Job: the friction piece between a brake lever and an aluminium rail wheel on a hand-pushed trolley.

Taking the wheel's axis as datum, the tread has a radius of 62 mm. With the brake on, the lever's flat seat is upright, 70 mm from the axis and centred at axle height. The seat is 40 mm high between two lips that stand 3 mm forward, and the lever is 10 mm thick.

A spring presses the lever toward the wheel with 206 N, which falls to 172 N once the pad has worn by 3.5 mm. Each wheel must be held against 20 N at the tread, also when wet. Dry, the drag may reach 93 N. The linkage can follow 3.5 mm of wear.

Water, brake dust and oil from the track will reach it. We use six a year, plus spares that a crew can fit.

Holding 20 N with 206 N of pressure needs a friction of 0.1, and with the 172 N on a worn pad 0.12. Nitrile rubber should give about 0.2 wet and 0.45 dry, to be tested, and it stands the oil found on track. But oil on the tread can bring the friction below 0.12, and the brake may then not hold: an oily tread and pad must be wiped clean, and the wheels chocked until then.

The pad is laser cut from 10 mm sheet, as wide as the lever. Its back is flat and 40 mm high, so the lips take the drag and the glue only keeps the pad in place.

The front is hollowed to the tread's 62 mm radius. Contact then covers the full height from the first day, at about 206 / (40 x 10) = 0.5 MPa. The hollow is set 0.2 mm into the tread, so the rubber is squeezed as the brake closes.

The pad is 8.2 mm thick in the middle and 11.5 mm at its ends. After 3.5 mm of wear, 4.7 mm still covers the seat, and the lips stay clear of the wheel.

The model, in CadQuery:

```python
"""Brake pad, drawn from the lever's pivot: x points away from the wheel, y up and z along the axle. The wheel's axis lies at x = -78, y = -153."""

import cadquery as cq

BEAM = 40
REAR_AXLE = 300
TREAD_D = 124
FLANGE_D = 176
CARRIER_H = 93
AXLE_Z = FLANGE_D / 2
CROSS_Z = AXLE_Z + CARRIER_H + BEAM / 2
BEAM_Z = CROSS_Z + BEAM
BRAKE_Y = 378
BRAKE_T = 10
PAD_T = 8
PAD_L = 40
PAD_SQUEEZE = 0.2
BRAKE_SPRING_DROP = BEAM_Z - AXLE_Z

PAD_FACE, PAD_Z = REAR_AXLE + TREAD_D / 2 - BRAKE_Y, -BRAKE_SPRING_DROP


def make_brake_pad():
    tread = (
        cq.Workplane("XY")
        .center(PAD_FACE - TREAD_D / 2 - PAD_SQUEEZE, PAD_Z)
        .circle(TREAD_D / 2)
        .extrude(BRAKE_T)
    )
    return (
        cq.Workplane("XY")
        .center(PAD_FACE, PAD_Z)
        .rect(2 * PAD_T, PAD_L)
        .extrude(BRAKE_T)
        .edges("|Z")
        .fillet(1)
        .cut(tread)
    )


result = make_brake_pad()
```
